- Two of these guide each heated sealing shoe as it gives upward in its carrying arm, and hold it up when the arm lifts.
- Datum: the floor of a 5 mm seat, 4 mm deep, in the shoe's PEEK insulator, with an M3 thread below it. The part stands in this seat and moves with the shoe.
- Arm: stainless steel, with a 5 mm reamed bore. At rest it reaches from 6.5 to 22.5 mm above the datum, and the part must stop the shoe there. The shoe can rise 2.5 mm.
- A spring pushes the shoe down with 25 N at rest, shared by two of these parts.
- Room above the arm: 13 mm across and 12 mm high, screw head and travel included.
- Up to 12,000 strokes an hour, without oil. The heater, at up to 210 °C, is 15.5 mm of PEEK away.
- Four per machine makes 240 a year.

One turned piece does three jobs here: guide, stop and spacer. The shank is 22.5 mm long, from the seat's floor to the arm's top. That length sets the 2.5 mm gap in which the shoe can give; a shorter shank would take its travel away.

The head is 8 mm across and 1.5 mm thick. It rests on the arm and holds the shoe against the spring. With 12.5 N on a ring of about 30 mm² the pressure is only 0.4 MPa.

The shank measures 4.97 mm in a 5 mm bore. With 0.03 mm of play over 16 mm of guide, the shoe moves straight up and down. A 3.2 mm hole lets an M3 screw pass through and clamp the sleeve into its seat, so the screw's thread never rubs in the arm.

Phosphor bronze slides dry on stainless steel without seizing, and stands the heat. It also expands only a little more than the arm does, so the play stays when both are warm.

The model, in FreeCAD:

```python
"""Shoe sleeve."""

import FreeCAD as App
import Part
from FreeCAD import Vector

SHOE_FLOAT = 2.5
SLEEVE_D = 5
SLEEVE_SEAT = 4
SLEEVE_HEAD = 1.5
SEAL_ARM_T = 16
SLEEVE_L = SLEEVE_SEAT + SHOE_FLOAT + SEAL_ARM_T


def make_shoe_sleeve():  # slides in the seal arm
    length = SLEEVE_L + SLEEVE_HEAD
    body = Part.makeCylinder((SLEEVE_D - 0.03) / 2, SLEEVE_L)
    head = Part.makeCylinder(8 / 2, SLEEVE_HEAD, Vector(0, 0, SLEEVE_L))
    sleeve = body.fuse(head).removeSplitter()

    ends = [e for e in sleeve.Edges
            if abs(e.CenterOfMass.z) < 1e-4 or abs(e.CenterOfMass.z - length) < 1e-4]
    sleeve = sleeve.makeChamfer(0.2, ends)

    hole = Part.makeCylinder(3.2 / 2, length + 2, Vector(0, 0, -1))
    return sleeve.cut(hole)


result = make_shoe_sleeve()
Part.show(result)
```
